On top of a driverless truck's mast sits a sheet-steel sensor box. Its front needs a surround that also carries a lamp. Datum: the box's front face, on the centre line, at the level of the lamp's foot.

1. The box is 162 mm wide and runs from 12 to 198 mm above the datum.
2. The lamp, 0.2 kg, stands on its foot and takes one M6 screw from below, 13 mm ahead of the datum.
3. A sensor plate lies across the top, its underside 263 mm up. It must not rest on this part.
4. Optional cameras need 5 mm holes in both sides: 10 mm ahead at heights of 114 and 188 mm, and 4 mm behind at 130 and 175 mm.
5. The shop's press brake can't fold two facing sides that are taller than the space between them.
6. 600 a year.

Lamp below, box between, cameras at the sides: a U that is open at the top serves all three. Its legs are 265 mm long and stand only 168 mm apart, beyond the press brake here. I therefore bend it from flat bar of S235, 57 x 3 mm, with a 10 mm inside radius.

The legs are 161.9 mm apart inside, so they lie against the box and can be welded to it. The bar starts 24 mm ahead of the box's face and ends 33 mm behind it. That gives the lamp's foot a floor and the weld an overlap. The legs stop 1 mm below the sensor plate, so that the plate keeps its own supports.

The lamp's 6.6 mm hole and the four camera holes in each leg are drilled in a jig after bending, which keeps them true to the finished shape. Left plain, the two rear camera holes in each leg couldn't hold a screw: the box's sides close them from behind and leave no room for a nut. All eight camera holes are therefore tapped M6, for which 5 mm is the right drill, before the frame is welded to the box, and the cameras' screws may reach in 3 mm at most. That is three turns of thread, enough for a camera. The weld runs along the legs' rear edges, 29 mm behind the nearest holes, because a seam at the box's front corners would run into the rear threads. The model shows each thread as its 5 mm drill hole.

CAD program (FreeCAD, mm):

```python
"""Head frame, drawn where it sits on the truck: -x points ahead, z up, and the brief's datum is at x = -238, y = 0, z = 1595.04."""

import FreeCAD as App
import Part
from FreeCAD import Vector

T3 = 3.04
CLEAR = {3: 3.4, 4: 4.5, 5: 5.5, 6: 6.6, 8: 9, 10: 11, 12: 13.5}  # clearance holes of metric screws
HEAD_HALF = 84
HEAD_FRONT = -262
HEAD_DEPTH = 57.15
HEAD_BEND = 10
HEAD_BOTTOM = 1592
LIDAR_Z = 1858
HEAD_HOLES = [(-248, 1783), (-234, 1770), (-234, 1725), (-248, 1709)]  # for optional cameras
SPOT_X = -251


def block(half, bottom, top, radius):
    """A block as deep as the frame, with its two lower edges along x rounded."""
    box = Part.makeBox(HEAD_DEPTH, 2 * half, top - bottom, Vector(HEAD_FRONT, -half, bottom))
    edges = [e for e in box.Edges
             if abs(e.CenterOfMass.z - bottom) < 1e-4 and abs(abs(e.CenterOfMass.y) - half) < 1e-4]
    return box.makeFillet(radius, edges)


outside = block(HEAD_HALF, HEAD_BOTTOM, LIDAR_Z - 1, HEAD_BEND + T3)
inside = block(HEAD_HALF - T3, HEAD_BOTTOM + T3, LIDAR_Z + 10, HEAD_BEND)
frame = outside.cut(inside)

# tapped M6 before welding, and drawn at the tap drill's size
for x, z in HEAD_HOLES:
    frame = frame.cut(Part.makeCylinder(5 / 2, 2 * HEAD_HALF + 2, Vector(x, -HEAD_HALF - 1, z), Vector(0, 1, 0)))
frame = frame.cut(Part.makeCylinder(CLEAR[6] / 2, T3 + 2, Vector(SPOT_X, 0, HEAD_BOTTOM - 1)))

result = frame.removeSplitter()
Part.show(result)
```
